A robot's four wheel units each swing on an 8 mm steel pin in a block with two ball bearings, and something must hold the pin in endways, take up the play and come off with a hand tool; four are needed a year. From the face of the inner bearing's inner ring, which is 10.6 mm in diameter inside a fixed 18 mm flange, the pin sticks out 9.4 mm, with a 7 mm waist that is 4 mm wide and centred at 4.5 mm. Sideways skidding can pull with the loaded robot's whole weight, 80 N at 8.2 kg; the pin must be held against 98 N. The unit rocks through 60 degrees all the time.

A turned steel ring with one M3 set screw does all three jobs: slide it up to the bearing, press out the play, tighten.

It may touch only the ring that turns with the pin. A nose of 10.4 mm diameter and 1 mm length does that and keeps the 16 mm body off the fixed flange. The bore is 8 mm.

The set screw sits 4.5 mm from the nose, over the pin's waist. Its burr then stays below the pin's full diameter, and the bearings still slide off. If 98 N ever shifts the collar, the screw meets the waist's shoulder after 0.5 mm, which helps to hold the wheel unit. The 16 mm diameter hides a 4 mm long screw completely. At 8 mm length the collar stays within the end of the pin.

The part in FreeCAD (millimetres):

```python
"""Pivot collar. Its nose, which bears on the inner ring, is at z = 0."""

import FreeCAD as App
import Part
from FreeCAD import Vector

EDGE = 0.3  # lead-in of seats and spigots
PIVOT_D = 8
PIVOT_STEP_D = 10.4
COLLAR_D, COLLAR_L, COLLAR_NOSE_L, COLLAR_GRUB = 16, 8, 1, 4.5


def rims(part, diameter):
    """The round edges of that diameter."""
    return [e for e in part.Edges if isinstance(e.Curve, Part.Circle) and abs(2 * e.Curve.Radius - diameter) < 1e-4]


nose = Part.makeCylinder(PIVOT_STEP_D / 2, COLLAR_NOSE_L)
body = Part.makeCylinder(COLLAR_D / 2, COLLAR_L - COLLAR_NOSE_L, Vector(0, 0, COLLAR_NOSE_L))
collar = nose.fuse(body).removeSplitter()
collar = collar.cut(Part.makeCylinder(PIVOT_D / 2, COLLAR_L + 2, Vector(0, 0, -1)))
collar = collar.makeChamfer(EDGE, rims(collar, COLLAR_D) + rims(collar, PIVOT_D))
collar = collar.cut(Part.makeCylinder(1.5, COLLAR_D, Vector(0, 0, COLLAR_GRUB), Vector(1, 0, 0)))

result = collar
Part.show(result)
```
